Inside a dulcimer's sound box, a cross brace near the widest part keeps a 3 mm cherry plate from cupping and splitting along its lengthwise grain. Two go in each instrument, one on the back and one on the top, which makes 120 a year. At the brace's centreline the grooves that receive the side walls are 162.6 mm apart, inner edge to inner edge, and each closes in at 9° toward the tail. The walls go in after the brace is glued, so it must never cover a groove, even if it sits 0.3 mm off centre or 1 mm out lengthwise and the plate has lost two points of moisture. On the top, sound openings end 8.5 mm headward of the centreline. The plate should stay free to move near its rim.

What could go wrong here is a brace that blocks a groove. Toward one side, a strip sawn 0.3 mm long takes 0.15 mm, off-centre gluing 0.3, the 1 mm lengthwise error 0.16 and the plate's shrinkage about 0.4: together 1.0 mm. So each end stops 1 mm short, which makes the brace 160.6 mm long at its centreline. The ends are mitred to follow the grooves.

It is straight-grained cherry, sawn from strip, 6 mm wide and 10 mm high. Standing higher than it is wide gives stiffness for little mass. The 6 mm width leaves 5.5 mm to the sound openings.

Over the last 35 mm or so, an R100 scallop brings the height down to 3.5 mm. The brace is stiff in the middle and bends with the plate near the rim. The scallops are cut on the router.

CAD program (CadQuery, mm):

```python
"""Lower brace."""

from math import cos, radians, sin, sqrt, tan
import cadquery as cq

HEAD_X = -9
OVERHANG = 2
SIDE_T = 2.5
GROOVE_PLAY = 0.1
HEADINGS = (16.5, -10, 13, -31)  # of the outline's four straights, from head to tail
STRAIGHTS = (172, 70, 96)
BOUT_RADII = (210, 280, 160)  # upper bout, waist, lower bout
BRACE_X, BRACE_W, BRACE_H = (231, 586), 6, 10
BRACE_END_H, SCALLOP_R = 3.5, 100  # the ends are scalloped, so that they bend with the plate
BRACE_GAP = 1  # each end stops short of the groove, so that a long or misplaced brace still lets the side in
HEAD_W = 34


def inside(x, gap=0):
    """Half the width between the sides at x, keeping a gap to them."""
    inset = OVERHANG + SIDE_T + gap
    first = radians(HEADINGS[0])
    at_x, at_y = HEAD_X, HEAD_W / 2 - inset / cos(first)
    for i, (length, radius) in enumerate(zip(STRAIGHTS, BOUT_RADII)):
        heading, following = radians(HEADINGS[i]), radians(HEADINGS[i + 1])
        straight = length + (inset * tan(first) if i == 0 else 0)
        if x <= at_x + straight * cos(heading):
            return at_y + (x - at_x) * tan(heading)
        at_x, at_y = at_x + straight * cos(heading), at_y + straight * sin(heading)

        turn = 1 if following > heading else -1
        r = radius + turn * inset
        center_x, center_y = at_x - turn * r * sin(heading), at_y + turn * r * cos(heading)
        at_x, at_y = center_x + turn * r * sin(following), center_y - turn * r * cos(following)
        if x <= at_x:
            return center_y - turn * sqrt(r**2 - (x - center_x) ** 2)
    return at_y + (x - at_x) * tan(radians(HEADINGS[-1]))


def brace_plan(x):
    """The corners of the brace at x, whose ends are mitred to run beside the grooves."""
    near, far = (inside(x + way * BRACE_W / 2, GROOVE_PLAY + BRACE_GAP) for way in (-1, 1))
    return [(-BRACE_W / 2, -near), (BRACE_W / 2, -far), (BRACE_W / 2, far), (-BRACE_W / 2, near)]


x = BRACE_X[1]

corners, end = brace_plan(x), inside(x, GROOVE_PLAY + BRACE_GAP)
brace = cq.Workplane("XY").polyline(corners).close().extrude(BRACE_H)
for way in (-1, 1):
    scallop = (
        cq.Workplane("YZ")
        .center(way * end, BRACE_END_H + SCALLOP_R)
        .circle(SCALLOP_R)
        .extrude(BRACE_W, both=True)
    )
    brace = brace.cut(scallop)

result = brace
```
